In a benchtop heat sealer, this loose piece is laid by hand on the foil over a microplate, holds the foil's ends down by its weight alone, and lets a 114 × 80 mm platen at up to 190 °C pass through to the wells. From the plate's centre, with x along its length and y to the rear, the plate's top reaches x = ±61.75 and y = ±41 mm; two posts locate the piece, filling x = 64.5 to 71.5 mm on both sides and y = 15.5 to 36.5 mm, with their tops above the plate. A drawer wall stands at y = −55.5 mm, a knob overhangs from y = 43 mm, and a shield round the platen ends 4 mm above the hot face; 1,500 pieces a year are needed, wiped with 70% ethanol.

The piece must be heavy for its size, flat, and bare of anything that heat or alcohol attacks. It is therefore laser-cut from 1.5 mm stainless sheet and tumbled. It weighs 5.4 cm³ × 7.9 = 43 g; in aluminium it would weigh 15 g and hold the foil with a third of the force. At 1.5 mm it also stays 2.5 mm below the platen's shield.

The window is 117 × 84 mm, which leaves 1.5 and 2 mm beside the platen. Its ends overlap the plate's top by about 3 mm, so the weight lies on the foil's ends.

Two notches, 22 mm long and 6 mm deep, fit round the posts with 0.5 mm of play. Shifted and twisted by that play, the frame still leaves about 0.6 mm beside the platen. The end bars are 11.5 mm wide, and 5.5 mm remain at the notches. The outside is 140 × 98 mm, so the rear edge reaches 6 mm under the knob and the frame goes in at a slant.

CAD program (build123d, mm):

```python
"""Seal frame. It weighs down the ends of the film, and the platen passes through it."""

from build123d import *

NEST_Y = -117.5
SEAL_FRAME = (140, 98, 1.5)
FRAME_WINDOW = (117, 84)
UPRIGHT = (6, 16, 28)
UPRIGHT_X = 70.5
UPRIGHT_Y = -91.5
GUARD_POST_Y = -41
REST_WEB = 3
REST_W = 21
UPRIGHTS = [(s * UPRIGHT_X, y) for y in (UPRIGHT_Y, GUARD_POST_Y) for s in (1, -1)]

width, depth, t = SEAL_FRAME
with BuildPart() as frame:
    with BuildSketch() as blank:
        Rectangle(width, depth)
        Rectangle(*FRAME_WINDOW, mode=Mode.SUBTRACT)
        with Locations(*[(x, y - NEST_Y) for x, y in UPRIGHTS[:2]]):
            Rectangle(UPRIGHT[0] + 2 * REST_WEB + 1, REST_W + 1, mode=Mode.SUBTRACT)
        fillet(blank.vertices(), 1)
    extrude(amount=t)

result = frame.part
```
